- The iron body of the rotor in a 550 W, two-pole induction motor on 50 Hz, turning at about 2,850 rpm.
- Stator around it: 62 mm bore, 75 mm long, 24 slots. The air gap is to be 0.3 mm.
- Shaft through it: 22.04 mm diameter, carrying 1.85 N m by a shrink fit alone.
- An aluminium-alloy cage will be cast into it, with 18 bars joined by a ring at each end. The alloy conducts at only 40% IACS, so each bar needs about 39 mm². Molten metal must not run out into the air gap.
- The outside is ground true once the core is on its shaft.
- The motor should start smoothly from any position.
- Quantity: 20,000 a year.

Alternating flux would drive eddy currents through solid steel, so the core is a stack of 150 sheets of M400-50A, 0.5 mm thick, stamped and interlocked. It is 75 mm long like the stator, and 61.4 mm across for the 0.3 mm gap.

The 18 slots are pear-shaped, 5.6 mm wide near the outside and 4 mm near the shaft. This gives each bar 39 mm² and leaves the teeth between them almost even, at 3.9 to 4 mm. Parallel-sided slots would pinch the teeth at their inner ends, where the flux would crowd.

The slots are closed. A bridge of 0.9 mm remains outside each one after grinding and keeps the molten alloy in.

Along the stack the slots twist by 15°, which is one stator slot (360/24). A bar then never lines up with a single stator tooth over its whole length, which evens out the torque at starting.

The 22 mm bore leaves 0.04 mm interference on the shaft.

The model, in build123d:

```python
"""Rotor core."""

from build123d import *

ROTOR_SHAFT = 22
CORE_L = 75
STATOR_BORE = 62
AIR_GAP = 0.3
BARS = 18
SKEW = 15


def ring(outside, bore, length):
    with BuildPart() as part:
        with BuildSketch():
            Circle(outside / 2)
            Circle(bore / 2, mode=Mode.SUBTRACT)
        extrude(amount=length)
    return part.part


def rotor_bars():
    with BuildSketch() as bar:  # pear-shaped, between teeth of even width
        with BuildLine():
            head = CenterArc((STATOR_BORE / 2 - 4, 0), 2.8, -90, 180)
            foot = CenterArc((STATOR_BORE / 2 - 8.2, 0), 2, 90, 180)
            Line(head @ 1, foot @ 0)
            Line(foot @ 1, head @ 0)
        make_face()
    return PolarLocations(0, BARS) * Solid.extrude_linear_with_rotation(bar.face(), (0, 0, 0), (0, 0, CORE_L), SKEW)


stock = 0

with BuildPart() as core:
    add(ring(STATOR_BORE - 2 * (AIR_GAP - stock), ROTOR_SHAFT - stock, CORE_L))
    add(rotor_bars(), mode=Mode.SUBTRACT)

result = core.part
```
